- Carries a palletizer's electrics upright inside its cabinet, facing a door in the opposite wall. It is wired on the bench, then goes on the base before the cabinet is lowered over both.
- Datum: top of the 10 mm steel base deck, cabinet's centre plane, outside of the front wall. Positions are back / up.
- Units, with M5 fixings: controller, centre 285/205, pattern 396 × 208; supply 235/425, 256 × 145; lift drive 440/430, 46 × 188; brake shunt 535/430, 36 × 188; mounting rail at 100, 325 and 550, all 650 up.
- Units are up to 180 mm deep with their terminals and weigh 18 kg together.
- Room: cabinet wall 203 mm from the centre plane; height 850, but 800 under the fan on that wall. A cable opening in the deck ends 85 mm from the centre plane. The lift's foot stands on the deck from 504 mm back, and reaches 115 mm from the centre plane. The deck may be tapped.
- Dry, some dust. 120 a year.

The plate must stand by itself with 18 kg hanging on one face, both on the bench and in the cabinet. A flat sheet would need a frame, so I bend one sheet into a channel that stands on its own feet.

It is 3 mm galvanised steel, laser-cut and bent. The zinc saves painting. The mounting face is 530 wide and 760 high, 150 mm from the centre plane. Side flanges reach 47 mm back, to 197 of the 203 available, and stiffen it against the units' overhang. A short lip stiffens the top.

The lower edge turns toward the door as a 45 mm foot with three M8 holes, which ends at 105 and so clears the cable opening at 85. Each side flange has a toe with one more hole, 60 mm farther from the door, so the feet resist tipping both ways once they are screwed down.

Loose on the bench, the loaded plate does not stand safely. The units' weight acts about 60 mm out from the face, 15 mm beyond the foot's edge, and only the plate's own 12 kg holds it back: a pull of 4 N at the top tips it. The bench therefore needs M8 threads under the five holes, and the plate is screwed down there before the first unit goes on. A second fitter holds it from before the bench screws come out until those on the base are in.

The M5 fixings are studs pressed in from behind, so nobody has to reach there with a spanner.

The model, in build123d:

```python
"""Backplate."""

from functools import cache
from math import hypot
from build123d import *

CLEAR = {3: 3.4, 4: 4.5, 5: 5.5, 6: 6.6, 8: 9, 10: 11, 12: 13.5}
BASE_H = 140
PLATE_X, PLATE_Y, PLATE_TOP, PLATE_T, PLATE_FOOT = 150, (60, 590), 900, 3, 45  # backplate
PLATE_SIDE, PLATE_TOE, PLATE_LIPS_Y = 47, 32, (105, 500)  # its side flanges, their feet, and the reach of its lower and upper flange
PLATE_SCREWS = [(PLATE_X - 26, y) for y in (125, 300, 475)] + [(PLATE_X + 34, y) for y in (PLATE_Y[0] - 18, PLATE_Y[1] + 18)]
UNITS = {"Controller": (285, 345, 420, 190, 150), "Bus supply": (235, 565, 280, 127, 84), "Lift drive": (440, 570, 70, 170, 170), "Brake shunt": (535, 570, 60, 170, 40)}
DIN_Y = 325
DIN_Z = 790
DIN_SCREWS = (-225, 0, 225)
DOWN = (Align.CENTER, Align.CENTER, Align.MAX)


def on(plane, points):
    """Places on a face whose normal points out of the metal."""
    return [plane.location * Pos(*p) for p in points]


def level(z, down=False):
    return Plane((0, 0, z), x_dir=(1, 0, 0), z_dir=(0, 0, -1 if down else 1))


def front(y):
    """A face that looks toward -y; its points are (x, z)."""
    return Plane.XZ.offset(-y)


def drill(places, d, depth):
    with Locations(*places):
        Cylinder(d / 2, depth, align=DOWN, mode=Mode.SUBTRACT)


def turn_at(points, k):
    """Positive where the outline turns left."""
    (ax, ay), (bx, by), (cx, cy) = (points[i % len(points)][:2] for i in (k - 1, k, k + 1))
    return ((bx - ax) * (cy - by) - (by - ay) * (cx - bx)) / hypot(bx - ax, by - ay) / hypot(cx - bx, cy - by)


def outline(points, plane=Plane.XY, edge=0):
    """A face through (u, v) or (u, v, corner radius); edge breaks its square outer corners."""
    sense = 1 if sum(a[0] * b[1] - a[1] * b[0] for a, b in zip(points, [*points[1:], points[0]])) > 0 else -1
    with BuildSketch() as sketch:
        Polygon(*[p[:2] for p in points[::sense]], align=None)
        for k, p in enumerate(points):
            corner = sketch.vertices().sort_by_distance((*p[:2], 0))[0]
            if len(p) > 2 and p[2]:
                fillet(corner, p[2])
            elif edge and len(p) == 2 and p[0] and sense * turn_at(points, k) > 0.9:
                chamfer(corner, edge)
    return plane * sketch.sketch


def strip(points, t, radius, plane):
    """The section of a bent sheet: points trace one face, and the metal lies to their left."""
    ways = [(Vector(b) - Vector(a)).normalized() for a, b in zip(points, points[1:])]
    lefts = [Vector(-w.Y, w.X) for w in ways]
    near, far = [], []
    for k, p in enumerate(points):
        a, b = lefts[max(k - 1, 0)], lefts[min(k, len(lefts) - 1)]
        q = Vector(p) + (a + b) * (t / (1 + a.dot(b)))
        radii = (0, 0) if k in (0, len(points) - 1) else (radius + t, radius) if turn_at(points, k) > 0 else (radius, radius + t)
        near.append((*p, radii[0]))
        far.append((q.X, q.Y, radii[1]))
    return outline(near + far[::-1], plane)


def unit_ears(name):
    """Screw holes of a unit on the backplate, about its middle."""
    width, height = UNITS[name][2:4]
    return [(u * (width / 2 - 12), v * (height / 2 + 9)) for u in (-1, 1) for v in (-1, 1)]


@cache
def make_backplate():
    """Carries the electrics: a channel that stands on a foot along its lower edge and a toe on each side flange.
    x from the cabinet's centre plane, y back from its front, z from the floor, which is 140 below the deck's top"""
    bend, edge, (near, far) = 2 * PLATE_T + 1, PLATE_X + PLATE_SIDE, PLATE_Y
    lips = [(PLATE_X - PLATE_FOOT, BASE_H), (PLATE_X + PLATE_T, BASE_H), (PLATE_X + PLATE_T, PLATE_TOP), (PLATE_X + 25, PLATE_TOP)]
    feet = [[(near - PLATE_TOE, BASE_H), (near + PLATE_T, BASE_H), (near + PLATE_T, BASE_H + 2 * bend)], [(far - PLATE_T, BASE_H + 2 * bend), (far - PLATE_T, BASE_H), (far + PLATE_TOE, BASE_H)]]
    with BuildPart() as plate:
        extrude(strip([(edge, far), (PLATE_X, far), (PLATE_X, near), (edge, near)], PLATE_T, PLATE_T, level(BASE_H + bend)), PLATE_TOP - BASE_H - 2 * bend, dir=(0, 0, 1))
        extrude(strip(lips, PLATE_T, PLATE_T, front(PLATE_LIPS_Y[0])), PLATE_LIPS_Y[1] - PLATE_LIPS_Y[0], dir=(0, 1, 0))
        for foot in feet:
            extrude(strip(foot, PLATE_T, PLATE_T, Plane.YZ.offset(edge)), 26, dir=(-1, 0, 0))
        drill(on(level(BASE_H + PLATE_T), PLATE_SCREWS), CLEAR[8], PLATE_T)
        spots = [(UNITS[name][0] + u, UNITS[name][1] + v) for name in UNITS for u, v in unit_ears(name)] + [(DIN_Y + u, DIN_Z) for u in DIN_SCREWS]
        drill(on(Plane.YZ.offset(PLATE_X + PLATE_T), spots), 5, PLATE_T)
    return plate.part


result = make_backplate()
```
